Each level of a display cabinet, floor and roof included, is made of two equal boards, one in front and one behind. Positions are from the cabinet's middle and from the back face of its front frame.

- Side walls: solid wood, inner faces at 653 to either side, with housings 6 deep and 15.5 high. They shrink front to back by about 1%.
- Front uprights: 55 wide, centred at 190 to either side, housed at the three middle levels from depth 0 to 10.
- Rear uprights: 60 wide, centred at 215, housed at the same levels from depth 326 to 336.
- The two boards meet at depth 168.
- Load: 150 N in each of three bays; sag up to 3 mm.
- Ten a cabinet, 3000 a year.

Because the side walls shrink front to back, the shelf should do the same. Solid mahogany with its grain across the cabinet does that, and it can be glued into the housings. Plywood would hold still and strain the joints.

The board is 1318 x 168 x 15. It reaches the floor of both side housings and has 0.5 to spare in their height. One piece serves both halves, turned round.

Glued to its twin, it sags 5 x 150 x 436³ / (384 x 9000 x 94,500) = 0.2 mm along the edges of the widest bay. The middle of the depth has no upright under it and bends across the grain, so a loaded shelf must be measured.

The outer edge has 1.5 chamfers that lead it into the uprights' housings. The moulder planes and eases it in one pass.

The part in FreeCAD (millimetres):

```python
"""Shelf board. Its outer edge is eased, to lead it into the housings."""

import FreeCAD as App
import Part
from FreeCAD import Vector

WIDTH = 1350
HUTCH_D = 380
BOARD = 22
SHELF_T = 15
SHELF_BOARDS = 2
EASE = 1.5
HOUSING_D = 6
SHELF_END = WIDTH / 2 - BOARD + HOUSING_D
SHELF_BOARD = (HUTCH_D - 2 * BOARD) / SHELF_BOARDS

profile = Part.makePolygon([
    Vector(-SHELF_END, EASE, -SHELF_T / 2),
    Vector(-SHELF_END, SHELF_BOARD, -SHELF_T / 2),
    Vector(-SHELF_END, SHELF_BOARD, SHELF_T / 2),
    Vector(-SHELF_END, EASE, SHELF_T / 2),
    Vector(-SHELF_END, 0, SHELF_T / 2 - EASE),
    Vector(-SHELF_END, 0, -SHELF_T / 2 + EASE),
    Vector(-SHELF_END, EASE, -SHELF_T / 2),
])
board = Part.Face(profile).extrude(Vector(2 * SHELF_END, 0, 0))

result = board
Part.show(result)
```
